A hook slide in a curtain robot is pushed down by thumb and must stay where it is left, in steps of no more than 2.5 mm, until its pawl is drawn in. This part guides and locks it. With outward distances from the robot's middle and heights from its base: the slide is 23.4 mm wide, reaches out to 33.1 mm and travels 25 mm. The pawl is a steel strip 0.6 mm thick at height 56.6 with the slide up. Its tips reach 12.75 mm to each side and are sprung outward to 29.7; they draw back by 1.3. The hook pulls the slide up with 19.3 N. The part lies on a plate at 23.2 with two 3 mm pegs at ±6, height 22.5, between ribs 25.3 mm apart. A cover closes over it at 33.4; two ribs on the cover, 25.2 mm apart at their roots, run along the pawl's way and end at 30.6, clear of its tips. It is partly seen through a slot. Each robot needs two: 200,000 a year.

Steel teeth can be thin and still hold, so the part is a channel of 0.5 mm DC01 from a progressive die. It is blackened because it shows, and waxed against rust, which blackening alone hardly stops.

The web lies on the plate. The flanges are 23.8 mm apart inside, which leaves the slide 0.2 mm a side, and they guide it along the strips that their windows leave.

Each flange has a window with 13 teeth at 2 mm pitch. Their undersides are square to the pull, and their backs slope at 30 degrees, so the pawl clicks over them downward and locks upward. It overlaps a tooth by 0.68 mm, of which 0.53 mm is flat behind the rounded tip: 9.6 N / (0.53 × 0.5) = about 36 MPa, low for this steel. Drawn in by 1.3 mm, it clears the tips.

The windows are open at the top with a longer ramp, so the channel can be slid over the loaded slide. This leaves the toothed strips held at their feet only, and the cover's ribs keep them from splaying. Two 3.3 mm holes fit the pegs, which take about 10 N each. The cover keeps the web on them.

CAD program (build123d, mm):

```python
"""Rack."""

from math import radians, tan
from build123d import *

PLATE = 23.2  # the face of the plate that the web lies on
TRAVEL = 25
KNOB_TRAVEL = 1.6
PAWL_SHEET = 0.6
PAWL_Z = 56.6
PAWL_TIP = (27.5, 29.7)
PAWL_IDLE = 0.3
PAWL_TRAVEL = KNOB_TRAVEL - PAWL_IDLE
RACK_SHEET, RACK_BEND, RACK_HALF, RACK_EDGE, RACK_SPAN = 0.5, 0.5, 12.4, 33.15, (18.5, 74)
RACK_PITCH, TOOTH_LAND, RAMP_ANGLE = 2, 0.2, 30
TOOTH_ROOT = PAWL_TIP[1] + (PAWL_SHEET + 0.02) * tan(radians(RAMP_ANGLE))
PEG_X = 6
PEG_Z = 22.5
PEG_HOLE_D = 3.3
SIDES = (1, -1)


def across(x):
    """The plane at x, facing +x; a sketch on it has y and z."""
    return Plane.YZ.offset(x)


def out(y):
    """The plane y out from the middle, facing away from it; a sketch on it has x and z."""
    return Plane.XZ.offset(y)


def level(z):
    return Plane.XY.offset(z)


def span(us, vs, radius=0, mode=Mode.ADD):
    """A rectangle between two pairs of coordinates, in the open sketch."""
    with Locations((sum(us) / 2, sum(vs) / 2)):
        size = abs(us[1] - us[0]), abs(vs[1] - vs[0])
        RectangleRounded(*size, radius, mode=mode) if radius else Rectangle(*size, mode=mode)


def about(middle, size):
    return middle - size / 2, middle + size / 2


def polygon(points, mode=Mode.ADD):
    """A polygon through the points, in the open sketch, whichever way round they run."""
    twice_area = sum(a[0] * b[1] - a[1] * b[0] for a, b in zip(points, points[1:] + points[:1]))
    Polygon(*(points if twice_area > 0 else points[::-1]), align=None, mode=mode)


def rack_window():
    """What is cut from each of the rack's flanges, as y, z and the corner's radius. The pawl catches under each tooth; it enters from the top, down a longer ramp."""
    slope = tan(radians(RAMP_ANGLE))
    floor, tip = PAWL_TIP[0] - PAWL_TRAVEL - 0.3, TOOTH_ROOT - (RACK_PITCH - TOOTH_LAND) * slope
    top, end = PAWL_Z + PAWL_SHEET / 2 + 0.02, PAWL_Z - PAWL_SHEET / 2 - TRAVEL - 0.02
    teeth, mouth = [top - k * RACK_PITCH for k in range(TRAVEL // RACK_PITCH + 1)], top + 1.5 * RACK_PITCH
    corners = [(floor, end, 0.25), (floor, RACK_SPAN[1] + 1, 0.25), (RACK_EDGE + 1, RACK_SPAN[1] + 1, 0.25), (RACK_EDGE + 1, mouth, 0.25),
               (tip + (mouth - top - TOOTH_LAND) * slope, mouth, 0.5)]
    for z in teeth:
        corners += [(tip, z + TOOTH_LAND, 0.15), (tip, z, 0.15), (TOOTH_ROOT, z, 0.2)]
    return corners + [(TOOTH_ROOT - (teeth[-1] - end) * slope, end, 0.15)]


with BuildPart() as rack:
    with BuildSketch(level(RACK_SPAN[0])):
        span(about(0, 2 * RACK_HALF), (-RACK_EDGE - 2, -PLATE), RACK_BEND + RACK_SHEET)
        span(about(0, 2 * (RACK_HALF - RACK_SHEET)), (-RACK_EDGE - 4, -PLATE - RACK_SHEET), RACK_BEND, mode=Mode.SUBTRACT)
        span(about(0, 4 * RACK_HALF), (-RACK_EDGE - 4, -RACK_EDGE), mode=Mode.SUBTRACT)
    extrude(amount=RACK_SPAN[1] - RACK_SPAN[0])
    with BuildSketch(across(0)) as window:
        polygon([(-y, z) for y, z, _ in rack_window()])
        for y, z, radius in rack_window():
            fillet(window.vertices().sort_by_distance((-y, z, 0))[0], radius)
    extrude(amount=RACK_HALF + 1, both=True, mode=Mode.SUBTRACT)
    with BuildSketch(out(PLATE)):
        with Locations(*[(side * PEG_X, PEG_Z) for side in SIDES]):
            Circle(PEG_HOLE_D / 2)
    extrude(amount=RACK_SHEET, mode=Mode.SUBTRACT)

result = rack.part
```
